Background: the fixed part of a small drone motor whose outer shell rotates. It joins stator and bearings to the arm. Heights are from the mounting face.

- Two 4 x 9 x 4 mm bearings, at 0 to 4 and 14 to 18 mm.
- Stator: 11 mm bore, from 6 to 18 mm high. Its windings reach down to 4.8 mm.
- The rotating shell is 28 mm across, and its lower edge is at 4.8 mm. It may drop 0.35 mm in a hard landing.
- Four M3 screws come up through the arm and reach 4 mm into the base: two opposite on a 16 mm circle, on a line 45 degrees anticlockwise from the arm's outward direction seen from above, and two on a 19 mm circle, at 90 degrees to them.
- Three 1.7 mm leads leave toward the craft's centre.
- Loads: 21 N axially, 0.21 N m of torque. The windings need cooling air.
- Under the base, the arm has an opening right through it on each side, and a pocket 1.5 mm deep toward its outer end and another toward the craft's centre. All four run from about 8 to 16 mm from the motor's axis, so air can enter them past the base's edge.
- 120,000 a year.

Bearings and stator must share one axis, since a small motor has little air gap to spare. A base turned from 6061-T6 gives that, and milling adds the holes.

A tube of 10.96 mm outside diameter leaves 0.02 mm all round for adhesive in the stator. The bearing seats are 9.02 mm, for retaining compound, and the upper one leaves a wall of 0.97 mm. Between them the bore narrows to 8 mm, so each bearing goes in from its own end against a shoulder. Another shoulder, 12.6 mm across, sets the stator at 6 mm.

The flange is 4 mm thick, which gives the M3 screws their full thread and keeps 0.8 mm under the shell, 0.45 mm after a hard landing. It is 27.4 mm across and tapers to 24 mm at the foot. Three 4 mm vents let air to the windings, and a 7 mm slot, open at the edge, lets the three leads out side by side.

The model, in build123d:

```python
"""Motor base."""

from math import cos, radians, sin
from build123d import *

MOTOR_SCREWS = [(pitch / 2 * cos(radians(a)), pitch / 2 * sin(radians(a))) for pitch, a in ((16, 45), (19, 135), (16, 225), (19, 315))]  # 16 x 19 motor cross
BASE_D, BASE_FOOT_D, BASE_T, BASE_CONE_H = 27.4, 24, 4, 3
BASE_VENT_D, BASE_VENT_R, BASE_VENT_ANGLES = 4, 9, (-90, 0, 90)
LEAD_SLOT_W, LEAD_SLOT_X = 7, -10.4
SHOULDER_D, TUBE_D, TUBE_BORE, TUBE_TOP = 12.6, 10.96, 8, 18
BEARING_D = 9
BEARING_W = 4
BEARING_SEAT = BEARING_D + 0.02  # room for retaining compound
UPPER_BEARING_Z = TUBE_TOP - BEARING_W
LEAD_IN = 0.3
STATOR_Z = 6


def polar(r, angle):
    return r * cos(radians(angle)), r * sin(radians(angle))


seat, bore, c = BEARING_SEAT / 2, TUBE_BORE / 2, LEAD_IN
with BuildPart() as base:
    with BuildSketch(Plane.XZ):
        Polygon(
            (seat + c, 0), (BASE_FOOT_D / 2, 0), (BASE_D / 2, BASE_CONE_H), (BASE_D / 2, BASE_T),
            (SHOULDER_D / 2, BASE_T), (SHOULDER_D / 2, STATOR_Z), (TUBE_D / 2, STATOR_Z), (TUBE_D / 2, TUBE_TOP - c), (TUBE_D / 2 - c, TUBE_TOP),
            (seat + c, TUBE_TOP), (seat, TUBE_TOP - c), (seat, UPPER_BEARING_Z), (bore, UPPER_BEARING_Z), (bore, BEARING_W), (seat, BEARING_W), (seat, c),
            align=None,
        )
    revolve(axis=Axis.Z)
    with BuildSketch():
        with Locations(*[polar(BASE_VENT_R, a) for a in BASE_VENT_ANGLES]):
            Circle(BASE_VENT_D / 2)
        with Locations(*MOTOR_SCREWS):
            Circle(3 / 2)
        with Locations((LEAD_SLOT_X - BASE_D / 4, 0)):  # way out for the three leads
            SlotCenterToCenter(BASE_D / 2, LEAD_SLOT_W)
    extrude(amount=BASE_T, mode=Mode.SUBTRACT)

result = base.part
```
